Background: a server power module is drawn from its bay by a small folding handle with a plastic bar. This part is the handle's core and carries the whole pull.

Sizes in mm, from the pivot axis and the handle's middle:
- Two fixed ears, inner faces 15.7 either side of the middle.
- Pivots: shoulders of 3.0 diameter, 1.7 long, of which a spring washer takes 0.7.
- The module's front panel lies 4.8 behind the axis; the part must turn past it.
- The plastic bar is a U, 39.2 wide outside and 9 deep. Its legs are 4 wide and start 9.8 from the axis; its cross piece, 3.4 thick, ends at 18. The plastic must not slip off.

Pull: 100 N, away from the pivots, shared by both sides. Indoor air up to 60 °C. Quantity: 200,000 a year.

The pivot shoulder leaves 1.0 mm for the eye, so the bail is 1 mm strip, stamped and bent in a progressive die. Stainless 304 needs no coating on its cut edges.

The eyes are 9 mm across: their 4.5 mm radius turns past the panel with 0.3 mm to spare. Their holes are 3.16 mm, for free turning on the 3.0 mm shoulder.

The arms start against the ears' inner faces, but the bar's legs lie further out. Each 6 mm wide arm therefore cranks outward by 2.2 mm at 30°, and its last bend ends at 9.6 mm, before the plastic begins. With 50 N an arm, the offset gives 110 N·mm, or 110 MPa, plus 8 MPa of direct pull. 304 yields at about 205 MPa.

The cross strip runs 16.3 mm from the axis, in the middle of the plastic bar. As the strip closes the U, the plastic cannot slide off.

The model, in FreeCAD:

```python
"""Handle bail. The handle's steel core. It turns about x and hangs toward -z."""

from math import radians, tan

import FreeCAD as App
import Part
from FreeCAD import Vector

STEP_ANGLE = 30
PANEL_T = 1.2
PIVOT_D = 3
EAR_SPAN = 33.8
EYE_X = EAR_SPAN / 2 - PANEL_T  # inner face of an ear
BAIL_T, BAIL_W, EYE_R, CRANK_AT, CRANK = 1, 6, 4.5, 5.4, 2.2
BAR_T = 3.4
REACH = 18


def section(points, t, r):
    """The section of a bent strip, from the corners of its closed middle line."""
    corners = [Vector(x, 0, z) for x, z in points]
    block = Part.Face(Part.makePolygon(corners + corners[:1])).extrude(Vector(0, t, 0))
    bends = [e for e in block.Edges if e.BoundBox.YLength > t / 2]
    block = block.makeFillet(r + t / 2, bends)
    middle = Part.Face(min(block.Faces, key=lambda f: f.CenterOfMass.y).OuterWire)
    return middle.makeOffset2D(t / 2).cut(middle.makeOffset2D(-t / 2))


pierced = True

eye, bottom = EYE_X - BAIL_T / 2, BAR_T / 2 - REACH
# the arms run on above the pivot to close the loop, which is then cut off at z = 0
arm = [
    (eye, BAIL_W),
    (eye, -CRANK_AT),
    (eye + CRANK, -CRANK_AT - CRANK / tan(radians(STEP_ANGLE))),
    (eye + CRANK, bottom),
]
bail = (
    section(arm + [(-x, z) for x, z in arm[::-1]], BAIL_T, BAIL_T)
    .translated(Vector(0, -BAIL_W / 2, 0))
    .extrude(Vector(0, BAIL_W, 0))
    .common(Part.makeBox(2 * EAR_SPAN, 2 * BAIL_W, 2 * REACH, Vector(-EAR_SPAN, -BAIL_W, -2 * REACH)))
)

for s in (-1, 1):
    disc = Part.makeCylinder(EYE_R, BAIL_T)
    disc.Placement = App.Placement(
        Vector(s * eye - BAIL_T / 2, 0, 0), App.Rotation(Vector(0, 1, 0), 90)
    )
    bail = bail.fuse(disc)
if pierced:
    bail = bail.cut(
        Part.makeCylinder(PIVOT_D / 2 + 0.08, 2 * EAR_SPAN, Vector(-EAR_SPAN, 0, 0), Vector(1, 0, 0))
    )

result = bail.removeSplitter()
Part.show(result)
```
